A swinging steel arm strikes a flat-sided steel block at each end of its travel, with up to 0.02 J and 520 N, and this piece softens the blow on both sides. The block's sides are cut to lie flat on the piece's striking faces. The arm is 3.6 mm wide and 6 mm high, and the piece sits on it from 10.2 to 16.7 mm from the pivot, between a shoulder and two barbs that make the tip 4.4 mm wide. A wall at 18 mm radius and a floor 4.4 mm from the arm's mid-height must not be touched. There is some oil mist, and 3,000 are needed yearly.

The blow comes from both sides, so I use one closed band round the arm. It is compression moulded in nitrile of 90 Shore A, which stands oil; 520 N puts about 13 MPa on its flat face, 6.5 × 6 mm, still to be tested.

The arm turns, so the outer end of the face travels further into the rubber than the inner end. The face thickens to match, from 1.6 mm at 10.2 mm radius to 2.6 mm at 16.7 mm. Thickness over radius is then 0.16 at both ends, and the rubber is strained evenly.

The opening is 3.4 × 5.8 mm, 0.2 mm under the arm, so the band grips. It stretches over the barbs and needs no glue. Above and below the opening it is 1.1 mm thick, which makes it 8 mm high as moulded. Stretched on the arm it stands nearly 8.2 mm high and leaves 0.3 mm to the floor. That is at rest: a blow squeezes the rubber out toward the floor by some tenths of a millimetre, so the test at 520 N must also show that it stays clear. Its outer corners reach 17.2 mm radius, inside the wall.

The model, in build123d:

```python
"""Bumper. A band that is stretched over the barbs onto the lever's arm, which runs along its Z. z = 0 is its inner end, 10.2 mm from the pivot."""

from build123d import *

ARM_W, ARM_H, ARM_R = 3.6, 6, 16.7
BUMPER_R = 10.2  # its inner end, on the shoulder of the arm's root
BUMPER_T_IN, BUMPER_T_OUT = 1.5, 2.5  # the striking faces thicken with the radius, so that they are strained evenly
BUMPER_BAND = 1  # over the arm's edges
BUMPER_STRETCH = 0.2  # by which the opening is smaller than the arm; it adds 0.1 to each wall as moulded


def bumper_face():
    """(along the arm, across it) of the two ends of a striking face."""
    return [(BUMPER_R, ARM_W / 2 + BUMPER_T_IN), (ARM_R, ARM_W / 2 + BUMPER_T_OUT)]


with BuildPart() as band:
    for along, across in bumper_face():
        with BuildSketch(Plane.XY.offset(along - BUMPER_R)):
            RectangleRounded(2 * across, ARM_H + 2 * BUMPER_BAND, BUMPER_BAND)
    loft(ruled=True)
    with BuildSketch():
        Rectangle(ARM_W - BUMPER_STRETCH, ARM_H - BUMPER_STRETCH)
    extrude(amount=ARM_R - BUMPER_R, mode=Mode.SUBTRACT)

result = band.part
```
